A tapered metal pin switches the battery circuit of a telegraph relay. It needs a finger grip that does not conduct.

- The pin's top end is a knurled spigot, 3.06 mm in diameter and 5.6 mm long, above a shoulder 4.4 mm across.
- The shoulder stands 18.3 mm above the socket in use, and 15.3 mm when the pin is stored.
- The wooden base curves up beside the pin and reaches its full height, 10 mm above the socket, 12 mm from the pin's axis.
- The operator pushes with up to 50 N and pulls with about 25 N.
- The grip stays on the pin for good.
- 12 V, dry office, daily handling.
- 200 a year, with no mould.

An insulating grip at this volume is best turned from rod. Acetal cuts cleanly, is tough, and stretches over a press fit without cracking.

The knob is 17.8 mm across and 5.6 mm high, as tall as the spigot. Fingers pull it from under the rim, so the underside curves up towards the edge. At least 5.3 mm stays free above the wooden base, even when the pin is stored. The top is a low dome, comfortable under a thumb at 50 N, and the rim is rounded on both sides.

The 3.0 mm bore is 0.06 mm smaller than the spigot, and the knurl bites into it. It runs right through, so the spigot's bare end shows in the top, harmless at 12 V. The push goes straight into the pin's shoulder at about 6 MPa, a tenth of what acetal bears. The hold against a 25 N pull should be tested after the plastic has relaxed.

CAD program (CadQuery, mm):

```python
"""Plug knob."""

import cadquery as cq

PLUG_SPIGOT = 3
PLUG_KNOB_D, PLUG_KNOB_H = 17.8, 5.6

r, bore, h = PLUG_KNOB_D / 2, PLUG_SPIGOT / 2, PLUG_KNOB_H
knob = (
    cq.Workplane("XZ")
    .moveTo(bore, 0)
    .lineTo(4, 0)
    .radiusArc((r - 1.1, 0.7), -12)
    .radiusArc((r, 2.2), -1.6)
    .lineTo(r, 2.7)
    .radiusArc((r - 1.2, 4.3), -1.7)
    .radiusArc((bore, h), -20)
    .close()
    .revolve(360, (0, 0, 0), (0, 1, 0))
)

result = knob
```
